- Holds a ring-shaped hose guide to the back of a robot's elbow.
- The guide ends in two parallel legs of 10 mm stainless rod, side by side, 11 mm between centres. They lie flat on the housing.
- Datum: the housing's face, midway between the legs. At least 30 mm of straight leg is available.
- Housing: two M5 threads, 17 mm either side of the datum, across the legs.
- A snagged hose may pull the legs lengthwise with 100 N. The guide must not slip or swivel, and it comes off when hoses are changed.
- Mist and dust, 0 to 40 °C.
- Quantity: 60 a year.

One block with one slot holds both legs. It is milled from 6061 bar, 30 × 50 × 18 mm.

The legs are 21 mm wide together, and the slot is 21.2 mm, so they sit side by side and the guide can't swivel. The slot is only 9.5 mm deep for a 10 mm rod. The block therefore stands 0.5 mm off the housing, and the screws press on the legs instead of closing metal to metal.

With 4 kN in each M5 screw, friction under the block alone holds 2 × 4,000 × 0.15 = 1,200 N against a pull of 100 N. The screw heads sit in 6.5 mm counterbores, where hoses can't catch on them.

CAD program (build123d, mm):

```python
"""Hoop clamp. It stands 0.5 clear of the housing, and so presses the hoop's legs."""

from typing import NamedTuple
from build123d import *

class Bolts(NamedTuple):
    """Socket screws, class 12.9, set with sealing thread locker: thread, length, what they clamp; then pitch circle, count and first angle, or a grid, or single places."""

    d: int
    length: int
    grip: float
    circle: float = 0
    count: int = 1
    start: float = 0
    grid: tuple = ()
    at: tuple = ()
    washer: tuple = (0, 0, 0)  # outside, bore, thickness

    @property
    def depth(self):
        return round(self.length - self.grip - self.washer[2] + 4 * PITCH[self.d])

    @property
    def counterbore(self):
        return max(SPOT[self.d], self.washer[0] + 2)

    def spots(self):
        if self.at:
            return Locations(*self.at)
        return GridLocations(*self.grid) if self.grid else PolarLocations(self.circle / 2, self.count, self.start)


PITCH = {3: 0.5, 4: 0.7, 5: 0.8, 6: 1, 8: 1.25, 10: 1.5, 12: 1.75, 16: 2}
CLEAR = {3: 3.4, 4: 4.5, 5: 5.5, 6: 6.6, 8: 9, 10: 11, 12: 13.5, 16: 17.5}  # ISO 273, medium
SPOT = {4: 8, 5: 10, 6: 11, 8: 15, 10: 18, 12: 20, 16: 26}  # counterbores, DIN 974
HOOP_ROD = 10
HOOP_GAP = 11
HOOP_CLAMP = (30, 50, 18)
HOOP_SLOT = (HOOP_GAP + HOOP_ROD + 0.2, HOOP_ROD - 0.5)
HOOP_BOLTS = Bolts(5, 25, 12, 34, 2, 90)


def up(z):
    return Pos(0, 0, z)


def hole(d, depth, lead=0):
    """Holes down from the current locations, with a lead-in."""
    Cylinder(d / 2, depth, align=(Align.CENTER, Align.CENTER, Align.MAX), mode=Mode.SUBTRACT)
    if lead:
        Cone(d / 2, d / 2 + lead, lead, align=(Align.CENTER, Align.CENTER, Align.MAX), mode=Mode.SUBTRACT)


def clearance(bolts, face, thick=None):
    """Clearance holes from a face, counterbored down to the screws' grip if the piece is thicker."""
    with Locations(face), bolts.spots():
        hole(CLEAR[bolts.d], thick or bolts.grip)
        if thick and thick > bolts.grip:
            hole(bolts.counterbore, thick - bolts.grip)


with BuildPart() as clamp:
    Box(*HOOP_CLAMP, align=(Align.CENTER, Align.CENTER, Align.MIN))
    Box(HOOP_CLAMP[0], HOOP_SLOT[0], 2 * HOOP_SLOT[1], mode=Mode.SUBTRACT)
    clearance(HOOP_BOLTS._replace(grip=HOOP_BOLTS.grip - 0.5), up(HOOP_CLAMP[2]), HOOP_CLAMP[2])

result = clamp.part
```
